- Keeps thrown mud away from the shaft seals of a paddy robot's wheel. It turns with the wheel, at up to 15 rpm.
- Datum: inner face of the wheel's disc, measured along the axle toward the body.
- It sits on the hub's end, 42 mm in diameter and knurled, which stands 9 mm out of the disc. A weld runs round the hub at the disc.
- The fixed bearing housing has a nose 60 mm in diameter. It ends at 10.5 mm and runs back to a flange face at 22.5 mm.
- Screw heads on that flange leave a free circle of 94 mm.
- The wheel can float 0.5 mm along the axle.
- Abrasive mud, water and grease; no load but the mud.
- Yearly need: 40.

A rotating cap over a fixed nose makes mud turn a corner before it reaches the seals. I turn it from acetal, which does not rust and does little harm if grit makes it rub.

- The web is 9 mm thick, the full length of the hub's end. That leaves 1.5 mm to the nose, more than the wheel's 0.5 mm of float.
- The skirt reaches 10 mm further, covers 8.5 mm of the nose and stops 3.5 mm before the flange.
- Its 62 mm bore leaves 1 mm all round the nose. The outside is 72 mm, so the skirt is 5 mm thick and well inside the screw heads.
- The 41.6 mm bore is pressed on the knurl, with no screws to catch mud. Of its 0.4 mm of press, 20 K of warming takes 0.08 mm, since acetal grows more than the steel hub, and soaking takes about another 0.08 mm. That leaves 0.24 mm in warm, wet mud, where a press of only 0.1 mm would come loose. It stretches the acetal by 1%.
- A 3 mm chamfer at the disc leads it on and leaves room for the weld's root.

The part in CadQuery (millimetres):

```python
"""Mud shield. Pressed on the hub, it turns over the housing's nose; z = 0 lies on the wheel's disc."""

import cadquery as cq

HUB_FROM = 326
WHEEL_IN = 335
DISC_SEAT_D = 42
SHIELD_D, SHIELD_BORE, SHIELD_SKIRT, SHIELD_PRESS = 72, 62, 10, 0.4  # pressed on a knurl, tight enough to hold when warm and soaked
SHIELD_CHAMFER = 3  # leads it onto the knurl, and leaves room for the root of the inner disc's weld


def turned(*points):
    """Round piece from its half section, as (diameter, z)."""
    return cq.Workplane("XZ").polyline([(d / 2, z) for d, z in points]).close().revolve(360, (0, 0), (0, 1))


bore, web = DISC_SEAT_D - SHIELD_PRESS, WHEEL_IN - HUB_FROM
shield = turned((bore + 2 * SHIELD_CHAMFER, 0), (SHIELD_D, 0), (SHIELD_D, web + SHIELD_SKIRT), (SHIELD_BORE, web + SHIELD_SKIRT), (SHIELD_BORE, web),
                (bore, web), (bore, SHIELD_CHAMFER))

result = shield
```
